Please design the roof of a 600 × 600 mm wall cabinet; 4,000 a year, indoors, IP20.

Datum: centre of the top face; y toward the wall, z down.

- Side frames: M6 threads at x ±264, y −238.3 and 253.7, with 1.5 mm of scatter in y; M4 threads facing forward at x ±275, z 46.5, in a face at y −281.8. The frames' uprights stand in the corners, at y −281.8 to −227.8 and 243.2 to 297.2, out to x ±298.
- Door: shuts against the roof at y −283. Its 6 mm pivot rises into the roof at z 38, at x 292.5, y −292.
- Side panels start below z 38. Their lock cams rise 7 mm past that edge, 12 mm inside the outer face.
- Wall hooks, 36 mm wide, at x ±200: the roof sits on them at z 20, 115 N each. They must be found from 20 mm aside. An M4 screw locks each, 10 mm above its seat.
- Two 120 mm fans, holes on a 105 mm square.
- Cable opening at y 214, under a 345 × 52 mm blank with M4 screws 330 mm apart.
- Warm air must escape.

The roof ties two frames together, stops the door and lets air out, so I fold one tray from 1.21 mm DC01: turret punched, bent on the brake, powder coated.

The skirts are 38 mm deep, down to the side panels. The side skirts turn in 10.5 mm at their edge, which stiffens them and still clears the cams. The front folds back into the pivot ledge and then down into a 14 mm lip, which stops the door and takes the M4 screws.

The M6 holes are 10 × 7 mm slots, giving a 6 mm screw 2 mm either way in y. The hook notches are 52 mm wide at the seat and flare to 88 mm, so a hook is found 26 mm aside. A 22 × 6 mm slot above each takes its locking screw.

Side and front vents are 4 mm wide and the grille slots 5 mm, far below the 12.5 mm that IP20 allows. The blank's screws get extruded, tapped holes, because 1.21 mm alone holds too little thread.

The part in FreeCAD (millimetres):

```python
"""Top cover."""

import FreeCAD as App
import Part
from FreeCAD import Vector
from math import cos, radians, sin, tan

WIDTH = 600
DEPTH = 600
SHEET = 1.21
RELIEF, SLIT = 0.8, 3  # a bend relief reaches this far past the bend, and is this wide
CORNER_GAP = 0.3  # between flanges that meet
M4 = 4
M4_CLEAR = 4.5
M4_LOOSE = 5.5  # where bends and welds lie between a hole and its thread
M6_SLOT = (10, 7)  # a slot that takes up a frame's length
COLLAR = SHEET  # the height of an extruded hole
SIDE, FRONT, BACK = WIDTH / 2, -DEPTH / 2, DEPTH / 2
FRAME_FRONT = FRONT + 18.2
FRAME_BACK = BACK - 2.8
FRAME_Y, FRAME_DEPTH = (FRAME_FRONT + FRAME_BACK) / 2, FRAME_BACK - FRAME_FRONT
UPRIGHT = 54
OPENING = FRAME_DEPTH - 2 * UPRIGHT
COVER_SCREW_X, COVER_SCREW_Y = 264, 246
SKIRT, RETURN, RETURN_LENGTH = 38, 10.5, OPENING - 24
BEVEL, BEVEL_ANGLE, BEVEL_RELIEF = 19, 50, 3
BEVEL_Y = FRONT + BEVEL / tan(radians(BEVEL_ANGLE))
LIP, LIP_LENGTH, LIP_SCREW_X, LIP_SCREW_Z = 52, 566, 275, 46.5
VENT, VENT_SLANT, VENT_Z = (30, 4), 45, 18
TOP_VENTS = (26, 16.8)
FRONT_VENTS, FRONT_VENT_PITCH, FRONT_VENT_UP, FRONT_VENT_DOWN = 27, 15, 7.5, 17.5  # they run over the bevel's edge
ENTRY = (315, 42)
ENTRY_Y = 214
BLANK_SCREWS = 330
FAN_PITCH, FAN_HOLES = 200, 105  # seats for two 120 mm fans
GRILLE_RADII, GRILLE_SLOT, GRILLE_SPOKE = (17, 27, 37, 47, 57), 5, 5
HOOK_PITCH = 400
HOOK_WIDTH = 36
HOOK_NOTCH = (HOOK_WIDTH + 16, 18)  # in the top cover's rear skirt; it flares at 45 degrees
HOOK_SLOT, HOOK_SLOT_UP = (22, 6), 10  # above the notch; a screw in the hook enters it, so that the cabinet can't lift off
PIVOT_X = 292.5
PIVOT_Y = FRONT + 8
PIN_HOLE = 6.3

X, Y, Z = Vector(1, 0, 0), Vector(0, 1, 0), Vector(0, 0, 1)
XZ = App.Rotation(X, 90)  # drawn x and y become x and z
YZ = App.Rotation(Vector(1, 1, 1), 120)  # drawn x and y become y and z


def relief(t):
    """From the outside of a square bend to the far side of its relief."""
    return 2 * t + RELIEF


def folded(plane, points, t, length):
    """A folded sheet, centred on the plane: one face runs through the points, and the metal lies to their left."""
    points = [Vector(*p) for p in points]
    left = [Vector(a.y - b.y, b.x - a.x, 0).normalize() for a, b in zip(points, points[1:])]
    far = [(a + b) * (t / (1 + a.dot(b))) + p for p, a, b in zip(points, left[:1] + left, left + left[-1:])]
    outline = [p - Z * (length / 2) for p in points + far[::-1] + points[:1]]
    sheet = Part.Face(Part.makePolygon(outline)).extrude(Z * length)
    for near, beyond, a, b in zip(points[1:], far[1:], left, left[1:]):
        for corner, radius in zip((near, beyond), (2 * t, t) if a.cross(b).z > 0 else (t, 2 * t)):
            edge = min(sheet.Edges, key=lambda e: e.CenterOfMass.distanceToPoint(corner))
            sheet = sheet.makeFillet(radius, [edge])
    sheet.Placement = plane
    return sheet


def oblong(length, width, depth):
    """A round-ended slot along x, centred on the origin."""
    half, r = (length - width) / 2, width / 2
    a, b, c, d = Vector(-half, -r, 0), Vector(half, -r, 0), Vector(half, r, 0), Vector(-half, r, 0)
    outline = [
        Part.LineSegment(a, b),
        Part.Arc(b, Vector(half + r, 0, 0), c),
        Part.LineSegment(c, d),
        Part.Arc(d, Vector(-half - r, 0, 0), a),
    ]
    return Part.Face(Part.Wire([e.toShape() for e in outline])).extrude(Z * depth)


def row(shape, pitch, count):
    """A row of equal shapes along x, spread evenly to both sides."""
    return Part.makeCompound([shape.translated(X * ((i - (count - 1) / 2) * pitch)) for i in range(count)])


def raise_collar(cover, places, d, t):
    """An extruded hole at each of the places; those of size M4 are tapped."""
    collars = [Part.makeCylinder((d + t) / 2, t + COLLAR, place) for place in places]
    bores = [Part.makeCylinder(d / 2, t + COLLAR, place) for place in places]
    return cover.multiFuse(collars).cut(Part.makeCompound(bores))


def on_bevel(distance):
    """The point (y, z) this far up a cover's bevel."""
    return BEVEL_Y - distance * cos(radians(BEVEL_ANGLE)), distance * sin(radians(BEVEL_ANGLE))


def grille_arc(radius):
    """The angle between the end centres of a grille's slot; four make a ring."""
    return 90 - (GRILLE_SPOKE + GRILLE_SLOT) / radians(radius)


def make_cover(vents):
    """The folded tray, before the fan and hook holes. z points down in the cabinet, so it is drawn upside down."""
    r, wide, root = relief(SHEET), WIDTH - 2 * (SHEET + CORNER_GAP), SHEET + RELIEF
    lip_y = FRAME_FRONT - SHEET
    ear = on_bevel(r / sin(radians(BEVEL_ANGLE)))
    middle = App.Placement(Vector(), YZ)

    # side skirts, with their return flanges between the uprights
    outline = [ear, (BACK, r), (BACK, SKIRT), (FRONT, SKIRT), (FRONT, BEVEL), ear]
    skirt = Part.Face(Part.makePolygon([Vector(SIDE, y, z) for y, z in outline])).extrude(X * -SHEET)
    gap = RETURN_LENGTH + 2 * SLIT
    skirt = skirt.cut(Part.makeBox(SHEET, gap, 2 * r, Vector(SIDE - SHEET, FRAME_Y - gap / 2, SKIRT - r)))
    flange = folded(
        App.Placement(Vector(0, FRAME_Y, 0), XZ),
        [(SIDE, SKIRT - r), (SIDE, SKIRT), (SIDE - RETURN, SKIRT)],
        SHEET,
        RETURN_LENGTH,
    )
    skirt = skirt.fuse(flange)
    start, end = BEVEL_Y + BEVEL_RELIEF, BACK - r
    tray = folded(
        App.Placement(Vector(0, (start + end) / 2, 0), XZ),
        [(-SIDE, r), (-SIDE, 0), (SIDE, 0), (SIDE, r)],
        SHEET,
        end - start,
    )
    cover = tray.multiFuse([skirt, skirt.mirror(Vector(), X)]).removeSplitter()

    # floor, bevelled front with its ledge and door stop, rear skirt
    for part in (
        folded(middle, [on_bevel(root), (BEVEL_Y, 0), (BACK, 0), (BACK, r)], SHEET, WIDTH - 2 * r),
        folded(middle, [(lip_y - root, SKIRT), (FRONT, SKIRT), (FRONT, BEVEL), on_bevel(root)], SHEET, wide),
        folded(middle, [(lip_y, LIP), (lip_y, SKIRT), (lip_y - root, SKIRT)], SHEET, LIP_LENGTH),
        Part.makeBox(wide, SHEET, SKIRT - r, Vector(-wide / 2, BACK - SHEET, r)),
    ):
        cover = cover.fuse(part).removeSplitter()

    # vents
    slots = row(oblong(*VENT, -SHEET).rotated(Vector(), Z, -VENT_SLANT), vents[1], vents[0])
    slots.Placement = App.Placement(Vector(SIDE, FRAME_Y, VENT_Z), YZ)
    for angle in (0, 180):
        cover = cover.cut(slots.rotated(Vector(0, FRAME_Y, 0), Z, angle))
    for tilt, reach in ((90, FRONT_VENT_UP), (180 - BEVEL_ANGLE, FRONT_VENT_DOWN)):
        slots = row(oblong(2 * reach, VENT[1], -2 * SHEET).rotated(Vector(), Z, 90), FRONT_VENT_PITCH, FRONT_VENTS)
        slots.Placement = App.Placement(Vector(0, FRONT, BEVEL), App.Rotation(X, tilt))
        cover = cover.cut(slots)

    # cable entry, screw holes and door pivots
    cover = cover.cut(Part.makeBox(*ENTRY, SHEET, Vector(-ENTRY[0] / 2, ENTRY_Y - ENTRY[1] / 2, 0)))
    screw = oblong(*M6_SLOT, SHEET).rotated(Vector(), Z, 90)
    for y in (FRAME_Y - COVER_SCREW_Y, FRAME_Y + COVER_SCREW_Y):
        cover = cover.cut(row(screw.translated(Y * y), 2 * COVER_SCREW_X, 2))
    blank_screws = [Vector(side * BLANK_SCREWS / 2, ENTRY_Y, 0) for side in (1, -1)]
    cover = raise_collar(cover, blank_screws, M4, SHEET)
    pivot = Part.makeCylinder(PIN_HOLE / 2, SHEET, Vector(0, PIVOT_Y, SKIRT - SHEET))
    cover = cover.cut(row(pivot, 2 * PIVOT_X, 2))
    lip_screw = Part.makeCylinder(M4_LOOSE / 2, SHEET, Vector(0, lip_y, LIP_SCREW_Z), Y)
    return cover.cut(row(lip_screw, 2 * LIP_SCREW_X, 2))


grille = [
    Part.makeCylinder(M4_CLEAR / 2, SHEET, Vector(x * FAN_HOLES / 2, y * FAN_HOLES / 2, 0))
    for x in (1, -1)
    for y in (1, -1)
]
for radius in GRILLE_RADII:
    inner, outer = radius - GRILLE_SLOT / 2, radius + GRILLE_SLOT / 2
    x, y = cos(radians(grille_arc(radius) / 2)), sin(radians(grille_arc(radius) / 2))
    a, b = Vector(inner * x, -inner * y, 0), Vector(inner * x, inner * y, 0)
    c, d = Vector(outer * x, outer * y, 0), Vector(outer * x, -outer * y, 0)
    outline = [
        Part.Arc(a, Vector(inner, 0, 0), b),
        Part.Arc(b, Vector(x, y, 0) * radius + Vector(-y, x, 0) * (GRILLE_SLOT / 2), c),
        Part.Arc(c, Vector(outer, 0, 0), d),
        Part.Arc(d, Vector(x, -y, 0) * radius + Vector(-y, -x, 0) * (GRILLE_SLOT / 2), a),
    ]
    slot = Part.Face(Part.Wire([e.toShape() for e in outline])).extrude(Z * SHEET)
    for angle in (45, 135, 225, 315):
        grille.append(slot.rotated(Vector(), Z, angle))
grille = Part.makeCompound(grille)

cover = make_cover(TOP_VENTS)
for side in (1, -1):
    cover = cover.cut(grille.translated(Vector(side * FAN_PITCH / 2, 0, 0)))
    half, height = HOOK_NOTCH[0] / 2, HOOK_NOTCH[1]
    outline = [(-half, 0), (half, 0), (half + height, height), (-half - height, height), (-half, 0)]
    notch = Part.Face(Part.makePolygon([Vector(x, y, 0) for x, y in outline])).extrude(Z * SHEET)
    hook = Part.makeCompound([notch, oblong(*HOOK_SLOT, SHEET).translated(Y * -HOOK_SLOT_UP)])
    hook.Placement = App.Placement(Vector(side * HOOK_PITCH / 2, BACK, SKIRT - height), XZ)
    cover = cover.cut(hook)

result = cover.removeSplitter()
Part.show(result)
```
